This is the fixed half of a drone arm's folding hinge, held inside a hollow plastic beam. Take the pivot as datum, x outward along the open arm, y to the side it folds toward, z along the pin. The arm's tongue is 35.9 mm wide in y and 34 mm high over its bushes; it swings in from +y on an 8 mm pin and must stop dead straight. A locking sleeve of 48.4 mm bore then slides inward over the root and tightens against it at x = 31. Its plain bore ends at x = 57, and the arm's shoulder stands at x = 58. The beam's two shells bear at z = ±22, each with three M4 screws at (x, y) = (−15, 3), (17, 7) and (17, −6). Ribs in the lower shell place the root between y = −20.7 and 13.2. Full thrust bends the joint about y by 90 N·m. Cables pass through, spray gets in, and 40,000 are needed yearly.

At 40,000 a year this compact, loaded shape suits die-casting in A380, with machining only where it fits something.

A channel section straddles the tongue. Its slot is open toward +y, and its floor at y = −18 is the open stop. The cheeks are drafted inside: at the pin they are 34.4 mm apart and 4.8 mm thick, and at y = −7.5, the inner edge of the bushes' 15 mm flanges, 34.2 mm apart, which leaves the bushes 0.2 mm of play. Outside they are milled to 44 mm overall for the shells. Across the pin hole, 90 N·m on roughly 4,700 mm³ gives about 19 MPa.

Outboard, a turned spigot of 48.26 mm leaves the sleeve 0.14 mm of play and ends at x = 55. A 4 mm flange gives the sleeve its face at x = 31. The bending leaves through the shells as 90 N·m / 44 mm = 2.0 kN on each face, about 680 N a screw.

The screw pattern repeats on both faces, so the same piece turned over serves left and right arms. The casting carries 0.6 mm of stock on the spigot and cheeks.

The model, in FreeCAD:

```python
"""Side root, for the four side arms."""

import math
import FreeCAD as App
import Part
from FreeCAD import Vector

DRAFT = 1  # degrees, on mouldings and die castings
SIDES = (1, -1)
ROOT_FLANGE = (27, 31)  # from, to
ROOT_FLANGE_HALF = 29
SLEEVE_BORE, SLEEVE_PLAY = 48.4, 0.14
ROOT_END = 55
ROOT_BACK = -22  # how far the root reaches into its beam
ROOT_CHEEK = 22  # milled outer faces
ROOT_SLOT, CHEEK_GAP = 18, 17  # half height and depth; half height between the cheeks
ROOT_SCREWS = [(-15, 3), (17, 7), (17, -6)]
STOCK = 0.6  # left on castings for machining
PIN_D = 8


def tan(degrees):
    return math.tan(math.radians(degrees))


def outline(corners, x):
    """A face at x through corners (y, z) or (y, z, radius), given anticlockwise."""
    points, edges, ends = [Vector(x, *c[:2]) for c in corners], [], []
    for k, (corner, p) in enumerate(zip(corners, points)):
        a, b = (p - points[k - 1]).normalize(), (points[(k + 1) % len(points)] - p).normalize()
        turn = a.getAngle(b)
        inward = (b - a).normalize()
        r = corner[2] if len(corner) > 2 else 0
        reach = r * math.tan(turn / 2)
        ends.append((p - a * reach, p + inward * (r / math.cos(turn / 2) - r), p + b * reach, r))
    for k, (start, crown, end, r) in enumerate(ends):
        edges.append(Part.LineSegment(ends[k - 1][2], start).toShape())
        if r:
            edges.append(Part.Arc(start, crown, end).toShape())
    return Part.Face(Part.Wire(edges))


def prism(corners):
    """A prism through corners (x, y), wider in z than the part."""
    points = [Vector(x, y, -50) for x, y in corners]
    return Part.Face(Part.makePolygon(points + points[:1])).extrude(Vector(0, 0, 100))


def parted(x0, x1, half, draft=DRAFT):
    """A prism that is drafted both ways from its parting at y = 0."""
    inset = half * tan(draft)
    return prism([(x0 + inset, -half), (x1 - inset, -half), (x1, 0), (x1 - inset, half), (x0 + inset, half), (x0, 0)])


def root_slot():
    """The slot that takes the arm's tongue, open toward +y."""
    def slot(half):
        corners = [(-ROOT_SLOT, -half, 10), (30, -half - 0.5), (30, half + 0.5), (-ROOT_SLOT, half, 10)]
        return outline(corners, -60).extrude(Vector(130, 0, 0))

    x0, x1, inset = ROOT_FLANGE[0] - 3, 69, 51 * tan(DRAFT)
    pocket = prism([(x0 + inset, -20), (x1 - inset, -20), (x1, 31), (x0, 31)])
    return slot(CHEEK_GAP).fuse(slot(ROOT_SLOT).common(pocket)).removeSplitter()


SPIGOT_R = (SLEEVE_BORE - SLEEVE_PLAY) / 2
ROOT_PROFILE = [(SPIGOT_R - 1, ROOT_END), (SPIGOT_R, ROOT_END - 1), (SPIGOT_R, ROOT_FLANGE[1]), (38, ROOT_FLANGE[1])]


def root_casting():
    back, cheek, half = ROOT_BACK, ROOT_CHEEK + STOCK, ROOT_FLANGE_HALF
    channel = outline([(-20.5, 0.4 - cheek, 10), (0, -cheek), (13, 0.25 - cheek, 1), (13, cheek - 0.25, 1), (0, cheek), (-20.5, cheek - 0.4, 10)], back)
    channel = channel.extrude(Vector(ROOT_FLANGE[0] + 1 - back, 0, 0))
    spigot = Part.makeCylinder(SPIGOT_R + STOCK, ROOT_END + 1 - ROOT_FLANGE[0], Vector(ROOT_FLANGE[0] + 1, 0, 0), Vector(1, 0, 0))
    root = channel.fuse(spigot).common(parted(back, ROOT_END + 1, 35))  # draft on both ends
    flange = outline([(-half, 0.6 - half, 17), (0, -half), (half, 0.6 - half, 17), (half, half - 0.6, 17), (0, half), (-half, half - 0.6, 17)], 0)
    flange = flange.extrude(Vector(40, 0, 0)).common(parted(ROOT_FLANGE[0], ROOT_FLANGE[1] + STOCK, 35, 0.8))
    return root.fuse(flange).removeSplitter().cut(root_slot())


root = root_casting()

# turned spigot and flange face
profile = [(0, ROOT_END), *ROOT_PROFILE, (38, ROOT_END + 5), (0, ROOT_END + 5), (0, ROOT_END)]
turned = Part.Face(Part.makePolygon([Vector(x, r, 0) for r, x in profile]))
root = root.cut(turned.revolve(Vector(0, 0, 0), Vector(1, 0, 0), 360))

# milled cheeks
for s in SIDES:
    z0 = min(s * ROOT_CHEEK, s * 40)
    root = root.cut(Part.makeBox(ROOT_FLANGE[0] - 1 + 60, 60, 40 - ROOT_CHEEK, Vector(-60, -30, z0)))

# pin
root = root.cut(Part.makeCylinder(PIN_D / 2, 60, Vector(0, 0, -30)))

# M4 threads, through the cheeks into the slot
for x, y in ROOT_SCREWS:
    for s in SIDES:
        root = root.cut(Part.makeCylinder(4 / 2, 7 + 1, Vector(x, y, s * (ROOT_CHEEK + 1)), Vector(0, 0, -s)))

result = root.removeSplitter()
Part.show(result)
```
